A spray gun needs the same small seal in two places: round its 3 mm paint needle, which slides 3 mm, and round its 3 mm air-valve stem, which slides 9 mm against up to 7 bar. Each seal sits in a 5.3 mm pocket, and its front meets a 40° cone that narrows to a 3.2 or 3.3 mm hole; at the needle a 21 N spring pushes on its back through a washer, and at the stem a screwed gland presses the cone onto it while its back rests on the pocket's flat floor. It must take up its own wear and stand paint and thinner, and 100,000 are needed a year.

Wear has to be made good by the push alone, so the seal is a plug with a conical nose. The cone turns axial push into a squeeze on the rod. At the needle, 21 N over the 14 mm² back gives about 1.5 MPa, far above the paint's pressure. At the stem no spring follows the seal, so there it doesn't take up its wear unaided: the push fades as it wears and creeps, and the gland must be nipped up when air leaks past the stem. The gland has 0.6 mm to go before its hexagon meets the valve housing. To meet the need at the stem too, the housing must take a spring and washer like the needle's behind the seal. They fill 6.2 mm: a 7.2 mm bore can go 3 mm below the pocket's present floor, and the housing's hexagon must grow by 3.2 mm, which still clears the pulled trigger by about 1 mm.

The body is 5.2 mm across and 3.8 mm long. Its nose tapers at 20° a side to 3.9 mm, wider than the hole beyond, so it can creep forward about 0.8 mm before it reaches the hole's edge. The 2.97 mm bore starts slightly tight on the rod.

PTFE doesn't swell in thinner, slides with little friction and creeps into the cone under steady load, which is useful at the needle, where the spring follows it. It is turned from rod.

CAD program (CadQuery, mm):

```python
"""Needle packing. Pushed into a cone, it closes on the needle or the valve's stem as it wears. Origin: its flat back."""

import math
import cadquery as cq

TIGHT_BORE = 2.97
PACKING_D = 5.2
PACKING_NOSE = 3.9
PACKING_L = 3.8
PACKING_ANGLE = 20
PACKING_CONE = (PACKING_D - PACKING_NOSE) / 2 / math.tan(math.radians(PACKING_ANGLE))

packing = (
    cq.Workplane("XZ")
    .polyline([
        (TIGHT_BORE / 2, 0),
        (PACKING_D / 2, 0),
        (PACKING_D / 2, PACKING_L - PACKING_CONE),
        (PACKING_NOSE / 2, PACKING_L),
        (TIGHT_BORE / 2, PACKING_L),
    ])
    .close()
    .revolve(360, (0, 0, 0), (0, 1, 0))
)

result = packing
```
